Each side of the tractor shows the maker's name on the flat, painted outer face of its battery cover, and this is the plate that carries it. The cover has four M3 threads at the corners of a rectangle 122 mm wide and 94 mm high, and the plate bears no load, but it is rained on, hosed down and brushed by branches. Fifty are needed a year.

Nothing loads this plate, so weather and handling decide it. I choose 1.5 mm stainless steel 304: it needs no paint, and its cut edges won't rust onto the cover when it is hosed down.

The outline is 140 × 112 mm, which leaves 9 mm from each screw's centre to the edge, room for a pan head. Corners of 6 mm radius and tumbled edges give branches and hands nothing sharp to catch on. Four 3.4 mm holes clear the M3 screws and allow for small errors in the cover's threads.

It is a single laser cut without bends, and the engraving too runs from a file, so fifty a year need no tool.

A blank plate wouldn't show the maker's name, so the name is engraved 0.3 mm deep in the outer face after tumbling, which leaves 1.2 mm of steel under the letters. It keeps within a centred field of 110 × 80 mm, which stays clear of the screw heads. The letters follow the maker's own artwork, which goes to the engraver with the order, so the program builds the plate as it is before engraving.

The part in CadQuery (millimetres):

```python
"""Name plate."""

import cadquery as cq

SIDES = (1, -1)  # right, left
CLEAR = {3: 3.4, 4: 4.5, 5: 5.5, 6: 6.6, 8: 9, 10: 11, 12: 13.5, 16: 17.5, 18: 20}  # clearance holes


def corners(u, v, centre=(0, 0)):
    """Four hole centres at plus and minus u and v."""
    return [(centre[0] + a * u, centre[1] + b * v) for a in SIDES for b in SIDES]


NAME_PLATE_T = 1.5
NAME_SCREWS = corners(61, 47)

plate = (
    cq.Workplane("XY")
    .rect(140, 112)
    .extrude(NAME_PLATE_T)
    .edges("|Z")
    .fillet(6)
    .faces(">Z")
    .workplane(origin=(0, 0, NAME_PLATE_T))
    .pushPoints(NAME_SCREWS)
    .hole(CLEAR[3])
)

# The maker's name is engraved afterwards from the maker's artwork: 0.3 deep in the upper face, within a centred field of 110 x 80.
result = plate
```
